At the end of a robot arm, users bolt on their own tools. Design the piece that offers them an ISO 9409-1-50-4-M6 face and joins it to the last joint.

Take the tool face as z 0. The joint's spigot, 59.97 mm across, reaches from z 32 to a 70 mm shoulder at z 43. It has eight radial M2.5 threads at z 37.9, first at 22.5°, and a 2.1 mm dowel hole at radius 32.5, 0°. A skirt of 70.6 mm bore turns above z 40.5, over a 5 mm rubber band.

Inside goes a round circuit board, 57 mm across, with its underside at z 17 and four 2.7 mm holes on a 48 mm circle, first at 70°. An M12 x 1 socket at 45° and an M12 x 1 button at 225°, both with 8 mm of thread, sit at z 22. Torque peaks at 36 N m. The outside must match the 77 mm joint. IP54, 1,000 a year.

The standard fixes the face: a 63 mm pilot, a 31.5 mm recess, four M6 on 50 mm and a 6 mm pin hole. Everything else is arranged behind it.

The piece is turned from 6061 bar, drilled, tapped and anodised. A floor at z 13 separates tool and electronics. The M6 threads are 8 mm deep and drilled to 11 with a flat-ended drill, so 2 mm of floor stays closed against dirt. The point of a common 118° drill would go 1.5 mm deeper and leave only 0.5 mm. At 36 N m each M6 takes 36 / (4 × 0.025) = 360 N.

Socket and button sit on spot faces 18 mm across, 37 mm from the axis. Their 8 mm threads then end at radius 29, which is 0.5 mm clear of the board's edge. The wall there is 7 mm thick. The board's four M2.5 threads are in the floor.

Above z 35 a neck of 60 mm bore and 70 mm outside takes the spigot, with eight countersunk holes under the band.

The model, in CadQuery:

```python
"""Tool flange. Its face, at z = 0, is ISO 9409-1-50-4-M6."""

import math
import cadquery as cq

TOOL_REACH = 89
SLIP = 0.03
RUNOUT = 3
LEAD_IN = 0.5
LIP = 3  # the next housing's skirt laps the neck and ends short of the band
PITCH = {2.5: 0.45, 3: 0.5, 4: 0.7, 5: 0.8, 6: 1, 8: 1.25, 12: 1}
SUNK_HEAD = {2.5: (4.7, 1.5, 5.6), 3: (5.5, 1.65, 6.6)}  # ISO 14581: across, high, and its countersink
DOWEL = 2
DOWEL_IN = 4
TOOL_BOLTS, TOOL_PILOT, TOOL_PILOT_H, TOOL_RECESS, TOOL_RECESS_H, TOOL_PIN = 50, 63, 6.5, 31.5, 6, 6
TOOL_FLOOR = 13
TOOL_BOARD_BOLTS = 48
PORT_HEIGHT, PORT_FACE, PORT_SPOT, BUTTON_ANGLE, TOOL_SOCKET_ANGLE = 22, 37, 18, 225, 45


def sin(angle):
    return math.sin(math.radians(angle))


def cos(angle):
    return math.cos(math.radians(angle))


class Seam:
    """A neck that takes the next piece's spigot, with a ring of countersunk screws under a band or cover"""

    def __init__(self, d, neck, bore, screw, count, band):
        self.d, self.neck, self.bore = d, neck, bore
        self.screw, self.count = screw, count
        self.length = band + LIP
        self.sink = SUNK_HEAD[screw][2]
        self.dowel_at = (neck + bore) / 4


WRIST_SEAM = Seam(d=77, neck=70, bore=60, screw=2.5, count=8, band=5)
OUT = 54
TOOL_SHOULDER = TOOL_REACH - OUT
DOWN = cq.Plane(origin=(0, 0, 0), xDir=(1, 0, 0), normal=(0, 0, -1))


def radial(radius, angle, z):
    """A place whose z points away from the axis."""
    return cq.Plane(origin=(radius * cos(angle), radius * sin(angle), z), xDir=(0, 0, -1), normal=(cos(angle), sin(angle), 0))


def holes(places, d, depth):
    return places.circle(d / 2).extrude(-depth, combine=False)


def tapped_holes(places, d, depth, runout=RUNOUT):
    """Blind threads, drilled some pitches deeper."""
    return holes(places, d, depth).union(holes(places, d - PITCH[d], depth + runout * PITCH[d]))


def seam_screw(seam, z):
    """The clearance hole and countersink of one screw, along x."""
    inner, outer = seam.bore / 2 - 1, seam.neck / 2 + 1
    hole, sink = seam.screw / 2 + 0.1, seam.sink / 2 + 1
    return (
        cq.Workplane("XZ", origin=(0, 0, z + seam.sink / 2 + 0.1))
        .polyline([(inner, 0), (inner, hole), (outer - sink + hole, hole), (outer, sink), (outer, 0)])
        .close()
        .revolve(360, (0, 0), (1, 0))
    )


pilot, r, bore, recess = (TOOL_PILOT - SLIP) / 2, WRIST_SEAM.d / 2, WRIST_SEAM.bore / 2, TOOL_RECESS / 2
neck, end = WRIST_SEAM.neck / 2, TOOL_SHOULDER + WRIST_SEAM.length

flange = (
    cq.Workplane("XZ")
    .polyline([
        (0, TOOL_RECESS_H), (recess, TOOL_RECESS_H), (recess, LEAD_IN), (recess + LEAD_IN, 0), (pilot - LEAD_IN, 0), (pilot, LEAD_IN),
        (pilot, TOOL_PILOT_H), (r - 1, TOOL_PILOT_H), (r, TOOL_PILOT_H + 1), (r, TOOL_SHOULDER), (neck, TOOL_SHOULDER),
        (neck, end - LEAD_IN), (neck - LEAD_IN, end), (bore + LEAD_IN, end), (bore, end - LEAD_IN),
        (bore, TOOL_FLOOR), (0, TOOL_FLOOR),
    ])
    .close()
    .revolve(360, (0, 0), (0, 1))
)

screw = seam_screw(WRIST_SEAM, TOOL_SHOULDER)
for k in range(WRIST_SEAM.count):
    flange = flange.cut(screw.rotate((0, 0, 0), (0, 0, 1), 360 * (k + 0.5) / WRIST_SEAM.count))
flange = flange.cut(holes(cq.Workplane("XY", origin=(WRIST_SEAM.dowel_at, 0, end)), DOWEL, DOWEL_IN + 1))

tool_bolts = cq.Workplane(DOWN).polarArray(TOOL_BOLTS / 2, 45, 360, 4)
tool_pin = cq.Workplane(DOWN).pushPoints([(TOOL_BOLTS / 2, 0)])
tool_board_screws = cq.Workplane("XY", origin=(0, 0, TOOL_FLOOR)).polarArray(TOOL_BOARD_BOLTS / 2, 70, 360, 4)
flange = (
    flange.cut(tapped_holes(tool_bolts, 6, 8))
    .cut(holes(tool_pin, TOOL_PIN, 7))
    .cut(tapped_holes(tool_board_screws, 2.5, 5.5))
)

for angle in (BUTTON_ANGLE, TOOL_SOCKET_ANGLE):
    spot = cq.Workplane(radial(PORT_FACE, angle, PORT_HEIGHT)).circle(PORT_SPOT / 2).extrude(3)
    port = holes(cq.Workplane(radial(PORT_FACE, angle, PORT_HEIGHT)), 12, PORT_FACE - bore + 2)  # M12 x 1
    flange = flange.cut(spot).cut(port)

result = flange
```
